Four splayed legs carry a 140 kg drone on the ground and, in flight, steer an overhead conductor up into its seat. This leg serves the front right and rear left corners.

Measure down the leg's axis from the flat underside of the frame's top beam. The axis leans outward by 8.5°, and the rubber foot's upper face sits at 1,825 mm.

- Corner plates, 40 mm apart, hold it fore and aft with M6 bolts at 25 and 135 mm.
- A rail toward the other end frame joins it with M6 bolts at 1,404 and 1,436 mm. All bolts enter from the opposite, outer face.
- The bought foot, 34 mm thick, suits a 40 mm square end; two tapping screws, 18 mm apart, hold it at 1,810 mm from that same outer face.
- A wear strip on the face toward the conductor has M4 screws at 110, 530, 945, 1,360 and 1,775 mm.
- Hard landing: 1,030 N upward at the foot.

The splay turns an upward push into bending. From the foot's sole to the lower corner-plate bolt the sideways lever is 255 mm, so the leg sees 1,030 × 0.255 = 263 N m.

A 40 × 40 × 1.5 mm tube of 6061-T6 has a section modulus of 2,858 mm³. That gives 92 MPa, plus about 4 MPa of compression, well below yield. It also fits the plates and the foot directly.

The tube is sawn, with its top cut at 8.5° so that it sits flat under the beam, then drilled in a jig and anodised. The bolts run fore and aft, so their holes lie near the neutral axis of this bending. On the outer face they are 10.2 mm, for sleeves that keep the tube from crushing; the far wall has 6.6 mm holes.

The wear strip's screws go into flush rivet nuts, so nothing stands up under the strip.

The model, in FreeCAD:

```python
"""Left leg."""

import FreeCAD as App
import Part
from FreeCAD import Vector

TUBE = 40
WALL = 1.5
TUBE_R = 1.5
PAIR = 16                                              # two bolts of a beam joint, each side of its axis
SPLAY = 8.5
LEG_L = 1825
LEG_BOLTS, RAIL_DOWN, FOOT_SCREW = (25, 135), 1420, 15
LEG_EDGE_SCREWS = (110, 530, 945, 1360, 1775)
SLEEVE_D = 10
PY = Vector(0, 1, 0)
SIDES = (-1, 1)
RIVET_D = 6
SUNK_D = {4.5: 9, RIVET_D: 7}                          # countersinks for ISO 10642 M4 and for a rivet nut's head


def bores(points, into, d, depth):
    return [Part.makeCylinder(d / 2, depth, p, into) for p in points]


def box_section(w, h, length, base_z):
    outer = Part.makeBox(w, h, length, Vector(-w / 2, -h / 2, base_z))
    corners = [e for e in outer.Edges if e.BoundBox.ZLength > length / 2]
    outer = outer.makeFillet(TUBE_R, corners)
    inner_w, inner_h = w - 2 * WALL, h - 2 * WALL
    # The bore runs past both ends of the tube
    inner = Part.makeBox(inner_w, inner_h, length + 2, Vector(-inner_w / 2, -inner_h / 2, base_z - 1))
    return outer.cut(inner)


def sleeved(points, into, across=TUBE):
    """A bolt through a tube: the near wall passes a crush sleeve, which bears on the far wall."""
    return bores(points, into, SLEEVE_D + 0.2, WALL + 1) + bores(points, into, 6.6, across)


def nutted(points, into):
    """Holes for flush rivet nuts in a tube's wall."""
    sunk_r = SUNK_D[RIVET_D] / 2
    return bores(points, into, RIVET_D, WALL + 1) + [Part.makeCone(sunk_r, 0, sunk_r, p, into) for p in points]


def leg_bolts(hand, downs):
    return [Vector(hand * TUBE / 2, 0, -s) for s in downs]


def foot_screws(hand):
    points = [Vector(hand * TUBE / 2, j * 9, FOOT_SCREW - LEG_L) for j in SIDES]
    return bores(points, Vector(-hand, 0, 0), 4.5, WALL + 1)


LEG_NUTS = nutted([Vector(0, -TUBE / 2, -s) for s in LEG_EDGE_SCREWS], PY)


def leg_holes(hand):
    bolts = leg_bolts(hand, (*LEG_BOLTS, RAIL_DOWN - PAIR, RAIL_DOWN + PAIR))
    return sleeved(bolts, Vector(-hand, 0, 0)) + foot_screws(hand) + LEG_NUTS


def make_left_leg():
    leg = box_section(TUBE, TUBE, LEG_L + TUBE, -LEG_L)
    # The top is cut to the splay angle
    above = Part.makeBox(4 * TUBE, 4 * TUBE, 4 * TUBE, Vector(-2 * TUBE, -2 * TUBE, 0))
    leg = leg.cut(above.rotated(Vector(0, 0, 0), Vector(1, 0, 0), -SPLAY))
    for hole in leg_holes(-1):
        leg = leg.cut(hole)
    return leg.removeSplitter()


result = make_left_leg()
Part.show(result)
```
